- Covers the service opening in the back of a cleaning robot: x = ±185, z = 168 to 548, in a wall at y = 221 (x from the middle, y rearward of the axle, z above the floor).
- Staff open it daily by key. It swings 100° on pins at x = 222, y = 232.
- Two hinge leaves at z = 215 and 365 lie on its flank, which passes x = 209 at y = 221 and leans in 5°. Their screws sit 26 and 42 mm along the flank from there.
- The cam lock, 19 mm across and 16 across flats, sits at x = -152, z = 220. Its cam lies 25.2 to 27.2 mm behind the door's face and must catch in front of a lip whose near face is y = 310.2.
- A dust bin stands behind it, from z = 400 to 525. Its rim, at z = 522 to 525, reaches y = 348; its handle, near z = 468, reaches 346.5, and its tub 318. A 4 mm rubber pad on the door holds it home.
- A webbing stop is screwed on at x = 40, z = 189.
- Indoors, knocks from trolleys. 250 a year.

What lies behind the opening sets this door's depth, so it becomes a deep tray: vacuum-formed ABS with a 3 mm wall and 5° draft, routed, drilled and painted. The sheet thins as it draws: the tray has about 340 000 mm² of surface, from an area of 171 000, so 3 mm sheet would average only 1.5 mm. It takes 6 mm sheet to average 3 mm, drawn into a female mould, which keeps the outside to size for lock and hinges. Such a mould leaves the face's edges and corners thinnest, just where trolleys knock, so a plug must push the sheet in first; the wall there is still to be measured on the first doors.

It has two levels. The lower face stands at y = 335, which puts the lock's cam at 307.8 to 309.8, just in front of the lip. The bin needs more: 348 plus the 4 mm pad and 3 mm wall gives 355. Only the upper part goes out that far. It starts at z = 392 at the wall, leaves the lower face at 402 and is at full depth from 422 up, below the bin's handle and rim. The step between the levels also stiffens the face.

The lower bulge is 209 mm to each side and the upper 213, so both overlap the opening. Corners of 38 mm and edges of 20 mm let the sheet draw evenly and take knocks. The rim stops 3.5 mm short of the wall.

The lock's hole is a double D, 19.2 by 16.2 mm, so the barrel can't turn with the key. The draft gives the flank the 5° that the hinge leaves need.

The model, in FreeCAD:

```python
"""Service door."""

import math
import FreeCAD as App
import Part
from FreeCAD import Vector


def sin(a):
    return math.sin(math.radians(a))


def cos(a):
    return math.cos(math.radians(a))


def tan(a):
    return math.tan(math.radians(a))


WALL = 3  # of the door
DRAFT = 5
BACK_Y = 221
DOOR_STEPS = ((209, 152, 450, 335), (213, 392, 562, 355))  # half width, bottom, top and rear face of the door's two bulges
HINGE_Z = (215, 365)
LOCK_AT, LOCK_D, LOCK_FLATS, LOCK_PLAY = (-152, 220), 19, 16, 0.1  # cam lock in a double-D hole
TETHER_AT = (40, 189)

UP = Vector(0, 0, 1)
# Faces the rear; its x is the robot's -x, its y the height.
REAR_PLANE = App.Placement(Vector(0, 0, 0), App.Rotation(Vector(0, 1, 1), 180))


def outline(half, z0, z1, radius, inset, height):
    """A rounded rectangle, set in by so much all round, at a height over the XY plane."""
    x, low, high = half - radius, z0 + radius, z1 - radius
    arcs = [
        Part.makeCircle(radius - inset, Vector(cx, cy, height), UP, start, start + 90)
        for cx, cy, start in ((x, high, 0), (-x, high, 90), (-x, low, 180), (x, low, 270))
    ]
    edges = []
    for arc, following in zip(arcs, arcs[1:] + arcs[:1]):
        edges += [arc, Part.makeLine(arc.Vertexes[-1].Point, following.Vertexes[0].Point)]
    return Part.Wire(edges)


def bulge(half, z0, z1, y, w):
    """A drafted bulge from the door's front edge out to y, with its rear edge rounded."""
    start, end = BACK_Y + 3.5, y - w
    sections = [outline(half, z0, z1, 38, w + (at - BACK_Y) * tan(DRAFT), at) for at in (start, end)]
    boss = Part.makeLoft(sections, True, True)
    rim = [e for e in boss.Edges if e.CenterOfMass.z > end - 0.01]
    return boss.makeFillet(20 - w, rim).transformed(REAR_PLANE.toMatrix())


def door_form(w):
    lower, upper = [bulge(*step, w) for step in DOOR_STEPS]
    return lower.fuse(upper).removeSplitter()


DOOR_SIDE = Vector(DOOR_STEPS[0][0], BACK_Y, 0)
SIDE_REAR = Vector(-sin(DRAFT), cos(DRAFT), 0)  # along the side to the rear
SIDE_OUT = Vector(cos(DRAFT), sin(DRAFT), 0)
LEAF_HOLES = (26, 42)
LEAF_SCREWS = [(x, z) for z in HINGE_Z for x in LEAF_HOLES]


def lock_section(more=0):
    r, flat, corner = LOCK_D / 2 + more, LOCK_FLATS / 2 + more, 1.5 + more
    x = flat - corner
    a = math.degrees(math.acos(x / (r - corner)))
    y = (r - corner) * sin(a)
    return Part.Face(Part.Wire([
        Part.makeCircle(corner, Vector(x, y, 0), UP, 0, a),
        Part.makeCircle(r, Vector(0, 0, 0), UP, a, 180 - a),
        Part.makeCircle(corner, Vector(-x, y, 0), UP, 180 - a, 180),
        Part.makeLine(Vector(-flat, y, 0), Vector(-flat, -y, 0)),
        Part.makeCircle(corner, Vector(-x, -y, 0), UP, 180, 180 + a),
        Part.makeCircle(r, Vector(0, 0, 0), UP, 180 + a, 360 - a),
        Part.makeCircle(corner, Vector(x, -y, 0), UP, 360 - a, 360),
        Part.makeLine(Vector(flat, -y, 0), Vector(flat, y, 0)),
    ]))


def lock_hole():
    return lock_section(LOCK_PLAY).translated(Vector(-LOCK_AT[0], LOCK_AT[1], 0))


door = door_form(0).cut(door_form(WALL))

tools = [
    lock_hole().extrude(Vector(0, 0, 400)).transformed(REAR_PLANE.toMatrix()),
    Part.makeCylinder(4.5 / 2, 400, Vector(TETHER_AT[0], 0, TETHER_AT[1]), Vector(0, 1, 0)),
]
for x, z in LEAF_SCREWS:
    base = DOOR_SIDE + SIDE_OUT * 2 + SIDE_REAR * x + UP * z
    tools.append(Part.makeCylinder(3.4 / 2, 10, base, SIDE_OUT * -1))

for tool in tools:
    door = door.cut(tool)

result = door.removeSplitter()
Part.show(result)
```
